Design the output member of a planetary gearbox: it collects torque from three planets and passes it to a coupling. Peak torque is 4.3 N m, with 100 N sideways at z = 62. We build 3,000 a year.

z = 0 is the plane on which the planets' thrust washers (12.5 mm across) run; z grows towards the coupling.
- Planet pins: three, evenly spaced at 12 mm radius, with press ends of 3.527 mm, up to 6.5 long. Their far ends are tied by a separate ring.
- Sun pinion, 10.4 mm across: reaches z = 0.5.
- Gearbox housing: 37 mm bore to z = 8, then a 24.5 mm opening.
- Two 6001 bearings (bore 12, inner ring 17.1 outside): z = 12 to 20 and 36 to 44, a loose spacer between them. A standard 12 × 1 circlip follows.
- Coupling hub, 12 mm bore: clamped from z = 51 to 62.

Carrier and shaft are one piece, so no joint between them can slip or run out. It is turned from 42CrMo4.

The disc is 35 mm across, 1 mm clear of the housing all round, and 6.5 mm thick, the full length of the pins' press ends. It stops 1.5 mm before the housing's step. Three 3.5 mm holes are reamed through it, countersunk to start the pins. A recess, 13 mm across and 1.5 mm deep, leaves 1 mm in front of the sun.

A 16 mm shoulder stops the first bearing at z = 12 and stays below its 17.1 mm inner ring. The journal is ground to 12.008 mm for both bearings. Past the circlip it drops to 11.992 mm, so the coupling slides on. The shaft ends flush with the hub at z = 62.

The circlip's 11.5 mm groove is the weakest section. There, 100 N at 18 mm bends it with 12 MPa, and 4.3 N m twists it with 14 MPa.

The part in build123d (millimetres):

```python
"""Carrier shaft."""

import math
from build123d import *

K6 = 0.008  # added to the bearings' journal, taken off the coupling's seat
LEAD = 0.5  # lead-in chamfer
EDGE = 0.3  # broken edge
CENTRE_HOLE = 1
B6001 = (12, 28, 8, 17.1)
SHAFT_CLIP = (1, 3.3, 1.8, 1.7, 11.5, 3.3, 1.1)  # DIN 471 12 x 1: thickness, lug, back, plier hole, groove diameter, gap, groove width
ADAPTER_L = 31.5
RING_L = 15.5
MODULE = 0.4
SUN_Z = 24
PLANET_Z = 36
ORBIT = MODULE * (SUN_Z + PLANET_Z) / 2
PLANET_ANGLES = (0, 120, 240)
PINS = [(ORBIT * math.cos(math.radians(a)), ORBIT * math.sin(math.radians(a))) for a in PLANET_ANGLES]
PIN_L = 20
PIN_HOLE = 3.5
THRUST_T = 0.5
PLANET_L = 9.8
PLANET_PLAY = 0.1
CARRIER_D = 35
CARRIER_RING_T = 2.5
PLANET_AT = ADAPTER_L + CARRIER_RING_T + THRUST_T + PLANET_PLAY
CARRIER_AT = PLANET_AT + PLANET_L + PLANET_PLAY + THRUST_T
CARRIER_T = ADAPTER_L + PIN_L - CARRIER_AT
OUTPUT_AT = ADAPTER_L + RING_L
OUTPUT_SEAT = 10
SPACER_L = 16
OUTPUT_BEARINGS_AT = (OUTPUT_AT + OUTPUT_SEAT, OUTPUT_AT + OUTPUT_SEAT + B6001[2] + SPACER_L)
CLIPS_AT = OUTPUT_BEARINGS_AT[1] + B6001[2]
OUTPUT_SHAFT_D = B6001[0]
HUB_AT = 96
HUB_L = 11


def chamfered(contour):
    """The contour as plain (diameter, z) points, its chamfers worked out."""
    points = []
    for k, (d, z, *size) in enumerate(contour):
        if not size:
            points.append((d, z))
            continue
        for other in (contour[k - 1], contour[(k + 1) % len(contour)]):
            share = size[0] / math.hypot((other[0] - d) / 2, other[1] - z)
            points.append((d + (other[0] - d) * share, z + (other[1] - z) * share))
    return points


def half_section(contour):
    return Face(Wire.make_polygon([(d / 2, 0, z) for d, z in chamfered(contour)]))


def ring_section(inner, outer, start, width):
    return half_section([(inner, start), (outer, start), (outer, start + width), (inner, start + width)])


def facing(origin, way):
    """A place whose z points out of the face that is drilled."""
    return Plane(origin, z_dir=way).location


JOURNAL = (OUTPUT_BEARINGS_AT[0] - CARRIER_AT, CLIPS_AT + SHAFT_CLIP[6] / 2 - CARRIER_AT)
CARRIER_L = HUB_AT + HUB_L - CARRIER_AT  # the shaft ends in the coupling hub
CARRIER_SHAFT = [(0, 1.5), (13, 1.5), (13, 0), (CARRIER_D, 0, EDGE), (CARRIER_D, CARRIER_T, EDGE), (16, CARRIER_T), (16, JOURNAL[0], EDGE), (B6001[0] + K6, JOURNAL[0]),
                 (B6001[0] + K6, JOURNAL[1]), (OUTPUT_SHAFT_D - K6, JOURNAL[1]), (OUTPUT_SHAFT_D - K6, CARRIER_L, LEAD), (2 * CENTRE_HOLE, CARRIER_L), (0, CARRIER_L - CENTRE_HOLE)]

with BuildPart() as carrier:
    revolve(half_section(CARRIER_SHAFT), Axis.Z)
    revolve(ring_section(SHAFT_CLIP[4], B6001[0] + 1, CLIPS_AT - CARRIER_AT, SHAFT_CLIP[6]), Axis.Z, mode=Mode.SUBTRACT)
    with Locations(*[facing((x, y, 0), (0, 0, -1)) for x, y in PINS]):
        CounterSinkHole(PIN_HOLE / 2, PIN_HOLE / 2 + EDGE, counter_sink_angle=90)

result = carrier.part
```
